- Closes a wound stator slot and keeps the two coils in it, which belong to different phases at 480 V, apart. The end turns need parting too.
- Datum: motor axis for radii, middle of the core for length.
- Slot lining: two lips at radius 24.3, where the space is 5.2 mm wide; walls open by 15 degrees a side; bottom at radius 37.5. Core 82.6 mm long, lining 88.6 mm.
- Coils: start at radius 25.8 and leave a gap about 1.8 mm wide down the slot's centre.
- Slides in from one end after winding. Clear space to 48.8 mm either side of the middle; beyond that, leads cross the slots at the rear.
- Class F, 155 °C; resin fixes it afterwards.
- 12 a motor, 60,000 a year.

One moulding does both jobs: a bar across the slot's mouth and a web up its centre. PPS with 40% glass stands the heat and the resin, and stays stiff enough to be pushed in over nearly 95 mm.

The bar is 1.5 mm thick, which fills the space between the lips and the start of the coils. Its sides follow the lining with 0.03 mm of play. The web tapers from 1.1 to 0.8 mm, so it draws from the mould and leaves at least 0.3 mm to the coil on each side. It stops at radius 37.2, 0.3 mm short of the lining.

At 94.6 mm long, the wedge stands 6 mm out of the core at each end and reaches between the end turns. Both ends are chamfered under the bar, and the web's corners are rounded, so either end can lead.

The part in build123d (millimetres):

```python
"""Slot wedge. A bar on the liner's lips and a web between the coils, in the slot that lies along +x; z = 0 is the middle of the core."""

import math
from build123d import *

CORE_DRAFT = 2
LEAD_IN = 0.4
CORE_SHEET = 0.35
CORE_SHEETS = 236
CORE_L = CORE_SHEETS * CORE_SHEET
SLOTS = 12
TOOTH_W = 7
SHOE_R = 24
SLOT_BACK = 36.5
LINER_T, LINER_R, LINER_GAP, LINER_CUFF = 0.25, 0.55, 0.02, 3
LINER_L = CORE_L + 2 * LINER_CUFF
WEDGE_T, WEDGE_PLAY = 1.5, 0.03
WEB_T, WEB_TIP_T, WEB_END = 1.1, 0.8, 37.2  # the wedge's web parts the two phases in a slot, and their end turns
WEDGE_L = LINER_L + 2 * LINER_CUFF
CROWN_R = 1


def turned(point, angle):
    c, s = math.cos(math.radians(angle)), math.sin(math.radians(angle))
    return (point[0] * c - point[1] * s, point[0] * s + point[1] * c)


def lean(height, angle):
    return height * math.tan(math.radians(angle))


HALF_PITCH = 180 / SLOTS


def outline(corners, plane=Plane.XY):
    """A closed sketch through corners (u, v) or (u, v, radius)."""
    with BuildSketch(plane) as shape:
        Polygon(*[c[:2] for c in corners], align=None)
        for c in corners:
            if len(c) > 2:
                fillet(shape.vertices().sort_by_distance((c[0], c[1], 0))[0], c[2])
    return shape.sketch


def half_section(*corners):
    """A closed sketch on the XZ plane, through (radius, z)."""
    return outline(corners, Plane.XZ)


def slot_side(inset, shoe_x):
    """Corners of a slot's wall, inset from the steel, from shoe_x up one tooth to the middle of the slot, which lies along +x."""
    half, c, s = TOOTH_W / 2 + inset, math.cos(math.radians(HALF_PITCH)), math.sin(math.radians(HALF_PITCH))
    return [turned(((shoe_x - half * s) / c, half), -HALF_PITCH), turned((SLOT_BACK - inset, half), -HALF_PITCH), ((SLOT_BACK - inset) / c, 0)]


def mirrored(side):
    """The same corners beyond the x axis, in the opposite order."""
    return [(c[0], -c[1], *c[2:]) for c in reversed(side)]


WEDGE_INSET = LINER_GAP + LINER_T + WEDGE_PLAY
WEDGE_TOP = SHOE_R + WEDGE_INSET + WEDGE_T

low, high = (slot_side(WEDGE_INSET, x)[0] for x in (SHOE_R + WEDGE_INSET, WEDGE_TOP))
side = [(*low, LINER_R), high, (WEDGE_TOP, -WEB_T / 2, 0.3), (WEB_END, -WEB_TIP_T / 2, 0.3)]
nose = lean(WEB_END - WEDGE_TOP, CORE_DRAFT)
with BuildPart() as wedge:
    extrude(outline(side + mirrored(side)), amount=WEDGE_L / 2, both=True)
    end = [(low[0], LEAD_IN - WEDGE_L / 2), (low[0] + LEAD_IN, -WEDGE_L / 2), (WEDGE_TOP, -WEDGE_L / 2), (WEB_END, nose - WEDGE_L / 2, CROWN_R)]  # both ends lead in
    extrude(half_section(*end, *mirrored(end)), amount=TOOTH_W, both=True, mode=Mode.INTERSECT)

result = wedge.part
```
